A ground spindle, 9.95 mm in diameter, shoots out of a guide tube 30 times a minute. This part holds its front bearing, a bought bronze liner of 10 × 14 × 10 mm. Take the tube's mouth as datum.

- The tube is bored 22 H7 for the first 26 mm, and 20.4 mm beyond that.
- A clamp squeezes the tube's outside, 24.95 mm in diameter, over the first 14 mm. The wall there is only 1.5 mm thick. The clamp's 25 mm bore goes 1.5 mm past the mouth and needs something to seat on.
- With the spindle back, its full diameter ends 50 mm inside the mouth and must still be in the liner.
- With it out, a coupling stops 61 mm inside. Tolerances may bring it 4.8 mm nearer.

Spatter comes in from the front, so keep the liner far back.

The liner's place is set from both sides: it must still hold the spindle at 50 mm and stay clear of the coupling at 56.2 mm. The bush therefore reaches 56 mm into the tube, with the liner in its last 10 mm. That leaves 6 mm of spindle in the liner at rest, and keeps the bronze away from spatter.

It is turned from 6061 aluminium, with the outside and the liner's seat cut in one chucking so that they share an axis. The front 24 mm is 22.04 h6, a press fit, and backs the tube's thin wall under the clamp. Boring the mouth to 16 mm leaves a 3 mm wall that gives in the press fit and spares the tube. A flange of 24.5 mm, 1.5 mm thick, stops the bush at the mouth and gives the clamp its seat.

The tail is 19 mm, clear of the tube's 20.4 mm bore. Between liner and mouth the bore is 12 mm, so the spindle touches only bronze.

The model, in build123d:

```python
"""Guide bush. Its rear end is z = 0, and the tube's mouth lies at z = 56, under the flange."""

from build123d import *

UP = (Align.CENTER, Align.CENTER, Align.MIN)
DOWN = (Align.CENTER, Align.CENTER, Align.MAX)
LEAD_IN = 0.5
BUSH_D, BUSH_FIT_L, BUSH_FLANGE_D, BUSH_FLANGE_T = 22.04, 24, 24.5, 1.5  # pressed in up to its flange, it backs the tube's wall under the clamp
BUSH_TAIL_D, BUSH_L, BUSH_BORE = 19, 57.5, 12
BUSH_MOUTH_D, BUSH_MOUTH_L = 16, 28  # the thinner wall gives in the press fit, and spares the tube
LINER_D = 14
LINER_L = 10


def turned(*outline):
    """A solid of revolution about Z from (diameter, z) corners."""
    with BuildPart(mode=Mode.PRIVATE) as part:
        with BuildSketch(Plane.XZ):
            with BuildLine():
                Polyline(*[(d / 2, z) for d, z in outline], close=True)
            make_face()
        revolve(axis=Axis.Z)
    return part.part


def bore(d, length, far_lead_in=True, lead_in=LEAD_IN):
    """The room of a bore from z = 0 to length, with its lead-ins."""
    far = [(d, length - lead_in), (d + 2 * lead_in, length)] if far_lead_in else [(d, length)]
    return turned((0, 0), (d + 2 * lead_in, 0), (d, lead_in), *far, (0, length))


with BuildPart() as bush:
    Cylinder(BUSH_TAIL_D / 2, BUSH_L, align=UP)
    with Locations((0, 0, BUSH_L)):
        Cylinder(BUSH_D / 2, BUSH_FLANGE_T + BUSH_FIT_L, align=DOWN)
        Cylinder(BUSH_FLANGE_D / 2, BUSH_FLANGE_T, align=DOWN)
    chamfer([e for e in bush.edges().filter_by(GeomType.CIRCLE).sort_by(Axis.Z) if abs(e.radius - BUSH_D / 2) < 0.01][0], LEAD_IN)
    Cylinder(BUSH_BORE / 2, BUSH_L, align=UP, mode=Mode.SUBTRACT)
    add(bore(LINER_D, LINER_L, False), mode=Mode.SUBTRACT)
    with Locations((0, 0, BUSH_L)):
        Cylinder(BUSH_MOUTH_D / 2, BUSH_MOUTH_L, align=DOWN, mode=Mode.SUBTRACT)

result = bush.part
```
